When the breaker in a 400 A switchgear drawer is switched on, the drawer must be locked to its shelf. Take the breaker's shaft as the datum, seen from the front. It carries a disc 32 across, centred 5 to the right, and 5 above the axis when off or 5 below when on; a reset turn, 15° past off, lifts it 1.1 more. A 6 mm guide journal, 3.4 long, stands 45 above. The tray's floor, with a slot of 16.6 x 3.6, lies 132 to 134 below, and the shelf's top 140 below, with a slot of 20 x 8. While the drawer's latch is lifted, a 3 mm arm stands 83.7 to the right with its top 25.6 below the axis; it must then be impossible to switch on. Someone may crank the drawer against the lock with 1,100 N. Make 2,400 a year.

The disc already moves 10 mm up and down, so a flat plate around it can be the bolt, with no further linkage. Its window is 37 x 32.3: 0.3 mm free in height, and wide enough for the disc's sideways swing. A slot of 6.2 x 17.4 on the guide journal allows the 10 mm stroke and 1.2 for the reset.

The tip is 16 wide. It stands 5 above the shelf with the breaker off, and 5 below the shelf's top with it on. Between tray and shelf it spans 6 mm, so the crank bends it with 1,100 x 6 / (16 x 3² / 6) = 275 MPa. That calls for S355 in 3 mm.

A wing reaches 87.7 to the right, its underside 25.5 below the axis. If the latch is lifted, the wing lands on the latch's arm and the handle won't turn.

Everything lies in one plane, so the part is laser-cut, tumbled and zinc plated, without a fold.

CAD program (CadQuery, mm):

```python
"""Tall lock bolt."""

import cadquery as cq

SHAFT_X = 237
TRAY_Z = 6
ECCENTRIC_D, THROW, BOLT_W, BOLT_T, BOLT_GUIDE = 32, 5, 16, 3, 45
RESET_LIFT = 1.2
BOLT_WING = 114.5
LATCH_T = 3
PIVOT_HOLE = 6.2  # width of the slot that slides on the guide journal
SHAFT_Z, LATCH_X = 140, 320.7

half, r, tip, top = BOLT_W / 2, ECCENTRIC_D / 2, TRAY_Z - 1 - SHAFT_Z, BOLT_GUIDE + 2 * THROW + 9
low, high, wing = THROW - r - 8, THROW + r + 10, BOLT_WING - SHAFT_Z
reach = LATCH_X + LATCH_T + 1 - SHAFT_X

# corners (x, z, radius)
corners = [
    (-half, tip, 1), (half, tip, 1),
    (half, tip + 56, 8), (reach - 10, wing, 4), (reach, wing, 1), (reach, wing + 14, 4),
    (32, high, 4), (half, high, 2), (half, top, 4), (-half, top, 4), (-half, high, 2),
    (-30, high, 4), (-30, low, 8), (-half, tip + 16, 8),
]

bolt = cq.Workplane("XZ").polyline([(x, z) for x, z, _ in corners]).close().extrude(BOLT_T / 2, both=True)
for x, z, radius in corners:
    bolt = bolt.edges(cq.selectors.NearestToPointSelector((x, 0, z))).fillet(radius)

window = (
    cq.Workplane("XZ")
    .moveTo((24 - 13) / 2, THROW - 0.3 / 2)
    .rect(24 + 13, 2 * r + 0.3)
    .extrude(BOLT_T, both=True)
    .edges("|Y")
    .fillet(3)
)
slot = (
    cq.Workplane("XZ")
    .moveTo(0, BOLT_GUIDE + THROW - RESET_LIFT / 2)
    .slot2D(PIVOT_HOLE + 2 * THROW + RESET_LIFT, PIVOT_HOLE, 90)
    .extrude(BOLT_T, both=True)
)

result = bolt.cut(window).cut(slot)
```
